This is the middle segment of a cord-driven robotic finger. Datum: the rear joint axis, with the front axis 27.5 mm ahead and parallel.

- The segments behind and ahead each enter with a round end of 8.2 mm radius, 13.9 mm wide and hollow in the middle. Both joints must fold downward by 90°.
- Each joint turns on two short pivots, 6 mm thick, put in from outside. Their heads are 8 mm across and 0.8 mm high.
- The front segment has two spurs, centred 5.75 mm left and right of the middle and 2.4 mm wide. They reach 10.6 mm from the axis. With the finger open, the front segment already hangs 71° down from straight, so that 19° of its fold remain; the spurs' undersides must then rest 3 mm below the axis, and their tops are level with it.
- A 1.6 mm closing cord passes 4.5 mm below both axes. A 0.6 mm elastic is tied to the back near each joint.
- The next finger's side is 13.5 mm from this one's middle.
- A hard bump can put 30 N on one finger.
- Make 20 a year.

The cord needs the middle of each joint, so the pivots belong in outer cheeks: a fork at both ends. I print it in PLA on its back, with the layers along the finger.

The cheeks are 2.4 mm thick and stand 0.4 mm clear of the neighbours, which makes the segment 19.5 mm wide. The pivot heads sink into 0.8 mm recesses. With 15 N on each pivot, the remaining 1.6 mm of cheek bears 15 / (6 × 1.6) = 1.6 MPa.

The slots are cut away below the axes, to let the neighbours fold through 90°. Above, they end 2.8 mm from the axis, so the back stays closed.

At the front, two pockets in the web have floors 3 mm below the axis. These are the ledges for the spurs; the room above lets the spurs rise as the finger closes. The cord has a 2.8 mm bore, and the elastics have 2 mm tie holes.

The model, in CadQuery:

```python
"""Finger fork."""

import math

import cadquery as cq

FINGERS = {"Index": (31.5, 19.5, 18, 36, 27.5), "Middle": (7.5, 21, 19, 39, 27.5), "Ring": (-16.5, 19.5, 18, 36, 27.5), "Little": (-38.5, 17, 13, 37.5, 21)}
FORK_R = 9
TONGUE_R = 8.2
CHEEK, GAP, EDGE = 2.4, 0.4, 1.2
FORK_LIP = 2.8
FORK_CORNER = 2
PIVOT_HEAD = 0.8
PIVOT_SEAT_D = 6.1
PIVOT_RING_D = 9.4
CORD_WAY_D = 2.8
CORD_DROP = 4.5
ELASTIC_WAY_D = 1.6
ELASTIC_SINK = 2
SPUR_REACH, SPUR_THICK, SPUR_ROOM = 2.4, 3, 6.5  # two spurs on each tip rest on ledges inside its fork, and so set its open angle
TIE_HOLE_D, TIE_INSET = 2, 4  # in the back of each segment, from its lips


def bar(length, radius, width):
    """A blank with round ends and eased edges."""
    return (
        cq.Workplane("YZ")
        .center(-length / 2, 0)
        .slot2D(length + 2 * radius, 2 * radius)
        .extrude(width / 2, both=True)
        .faces("|X")
        .edges()
        .fillet(EDGE)
    )


def swing_room(y, way, radius, lip, width):
    """The room in which a round end at y folds through a right angle; the segment lies on toward way."""
    far = 2 * radius
    diagonal = radius * math.sqrt(0.5)
    return (
        cq.Workplane("YZ")
        .moveTo(y + way * radius, -far)
        .lineTo(y + way * radius, 0)
        .threePointArc((y + way * diagonal, diagonal), (y + way * lip, math.sqrt(radius**2 - lip**2)))
        .lineTo(y + way * lip, far)
        .lineTo(y - way * far, far)
        .lineTo(y - way * far, -far)
        .close()
        .extrude(width / 2, both=True)
    )


def cord_ways(start, end, radius, ties, drop=CORD_DROP):
    """The tendon's bore under the axes, from y = start to end; over them tie holes and a bore, at whose mouths the elastics are knotted."""
    bores = (
        cq.Workplane("XZ", origin=(0, start, 0))
        .moveTo(0, -drop)
        .circle(CORD_WAY_D / 2)
        .moveTo(0, radius - ELASTIC_SINK)
        .circle(ELASTIC_WAY_D / 2)
        .extrude(start - end)
    )
    tie_holes = (
        cq.Workplane("XY", origin=(0, 0, radius - ELASTIC_SINK - 1))
        .pushPoints([(0, y) for y in ties])
        .circle(TIE_HOLE_D / 2)
        .extrude(2 * ELASTIC_SINK)
    )
    return bores.union(tie_holes)


def spur(side, radius, width, top=0, play=0):
    """On the rim of a tongue's cheek, as it lies in the fork at rest; with a top and play, its room in the fork's web."""
    middle = width / 2 - CHEEK - GAP - CHEEK / 2
    span = cq.Workplane("XY").box(width, 1.5 * radius, top + SPUR_THICK).translate((0, 1.25 * radius, (top - SPUR_THICK) / 2))
    return (
        cq.Workplane("YZ", origin=(side * middle, 0, 0))
        .circle(radius + SPUR_REACH + play)
        .extrude(CHEEK / 2 + play, both=True)
        .intersect(span)
    )


def fork_segment(width, length, radius, tongue_radius):
    inside = width - 2 * CHEEK
    mouth = (
        cq.Workplane("XY")
        .box(inside, 2 * FORK_LIP, radius, centered=(True, True, False))
        .edges("|Z")
        .fillet(FORK_CORNER)
    )
    segment = bar(length, radius, width)
    for y, way in ((0, -1), (-length, 1)):
        segment = segment.cut(swing_room(y, way, tongue_radius + GAP, FORK_LIP - FORK_CORNER, inside))
        segment = segment.cut(mouth.translate((0, y, 0)))
        for cheek in ("<X", ">X"):
            segment = (
                segment.faces(cheek)
                .workplane(origin=(0, y, 0))
                .cboreHole(PIVOT_SEAT_D, PIVOT_RING_D, PIVOT_HEAD, CHEEK + GAP)
            )
    for side in (-1, 1):
        segment = segment.cut(spur(side, tongue_radius, width, SPUR_ROOM, GAP).translate((0, -length, 0)))
    return segment.cut(cord_ways(0, -length, radius, [-FORK_LIP - TIE_INSET, FORK_LIP + TIE_INSET - length]))


finger = "Index"

result = fork_segment(FINGERS[finger][1], FINGERS[finger][4], FORK_R, TONGUE_R)
```
